A load port lowers its door on a carriage that runs on two upright rails. This part carries the rails. x counts from the port's centre, z from the floor.
- Cross bars: two, 20 high, centred at z 195 and 755. Their rear faces lie 38 ahead of the port plate, and the part fits into that gap. A 22 mm bearing sits inside each bar at x -132, 9 from its rear face.
- Rails: size 15, 520 long, at x ±85, centred at z 475, facing forward. They must lie in one plane and run parallel.
- Door link: 36 wide and 60 high. A 3 mm pin stands 15 above its top, and passes through the part with it when the carriage is at its upper place. The link always passes through the part, and the link's middle travels from z 663 to 303.
- Load: with the carriage at z 655, pressing the lid home turns it with 24.7 N m. The lift screw carries the weight.
- Side plates: 330 apart.
- Low weight; 200 a year.

Two rails in one plane call for one plate with a single machined face. I mill it from 10 mm 6061, 290 x 580 mm, and anodise it. One rail is pushed against two 4 mm pins, and the carriage lines up the other.

A slot of 42 x 451 mm lets the link through with 3 mm on each side. Six windows of 34 x 144 mm beside it save nearly 0.8 kg. At the carriage's upper place 172 mm of width is left between slot, windows and screw holes. The bending there is 24.7 x 460/560 = 20.3 N m, so 20,300 / (172 x 10² / 6) gives 7 MPa, even without help from the steel rails.

Four M6 screws hold each end to its cross bar. On the left the outer one stands at x -95, not at -130 to mirror the right, because its thread would run into the bearing there.

The part in FreeCAD (millimetres):

```python
"""Lift plate.

The origin is the middle of the front face, which carries the rails: z = 0 lies 475 above the floor, and y runs to the rear.
"""

import FreeCAD as App
import Part
from FreeCAD import Vector

PLATE = 10
TIGHT = 0.02
CLEARANCE = {2.5: 2.9, 3: 3.4, 4: 4.5, 5: 5.5, 6: 6.6, 8: 9}
DOWEL_D = 4
RAIL_PIN_INSET = 15


def both(v, about=0):
    return about - v, about + v


def grid(us, vs):
    return [(u, v) for u in us for v in vs]


def row(middle, pitch, count):
    return [middle + pitch * (k - (count - 1) / 2) for k in range(count)]


ARM_SLOT_X, ARM_SLOT_Z = 21, (263, 714)
RAIL_W, RAIL_PITCH = 15, 60
LIFT_RAIL = 520
LIFT_Z = 475
LIFT_RAIL_X = 85
BAR_H = 20
BAR_Z = both(280, LIFT_Z)
BAR_SCREWS_X = (-95, -35, 35, 130)


def slab(x0, x1, z0, z1, r=0):
    """A block as thick as the plate, with its corners rounded by r."""
    block = Part.makeBox(x1 - x0, PLATE, z1 - z0, Vector(x0, 0, z0))
    if not r:
        return block
    return block.makeFillet(r, [e for e in block.Edges if e.BoundBox.YLength > PLATE / 2])


def drill(d, points):
    """Rods through the plate at the points (x, z)."""
    return [Part.makeCylinder(d / 2, PLATE, Vector(x, 0, z), Vector(0, 1, 0)) for x, z in points]


def clear(m, points):
    """Clearance holes for M screws."""
    return drill(CLEARANCE[m], points)


def tap_through(m, points):
    """M threads that run out into the open."""
    return drill(m, points)


def dowel_holes(points):
    return drill(DOWEL_D - TIGHT, points)


def rail_holes(length, middle=0):
    return row(middle, RAIL_PITCH, int(length // RAIL_PITCH) + 1)


def rail_pins(length, x, middle=0):
    """The master rail of a pair is pushed against two pins; the other is lined up by the slide."""
    return grid([x + (RAIL_W + DOWEL_D) / 2], both(length / 2 - RAIL_PIN_INSET, middle))


width, height = 290, BAR_Z[1] - BAR_Z[0] + BAR_H
window, window_r, windows = (34, 144), 12, grid(both(50), row(0, 170, 3))

plate = slab(*both(width / 2), *both(height / 2))
cuts = [slab(*both(ARM_SLOT_X), *[z - LIFT_Z for z in ARM_SLOT_Z], 6)]
for x, z in windows:
    cuts.append(slab(*both(window[0] / 2, x), *both(window[1] / 2, z), window_r))
cuts += tap_through(4, grid(both(LIFT_RAIL_X), rail_holes(LIFT_RAIL)))
cuts += dowel_holes(rail_pins(LIFT_RAIL, LIFT_RAIL_X))
cuts += clear(6, grid(BAR_SCREWS_X, [z - LIFT_Z for z in BAR_Z]))

result = plate.cut(cuts)
Part.show(result)
```
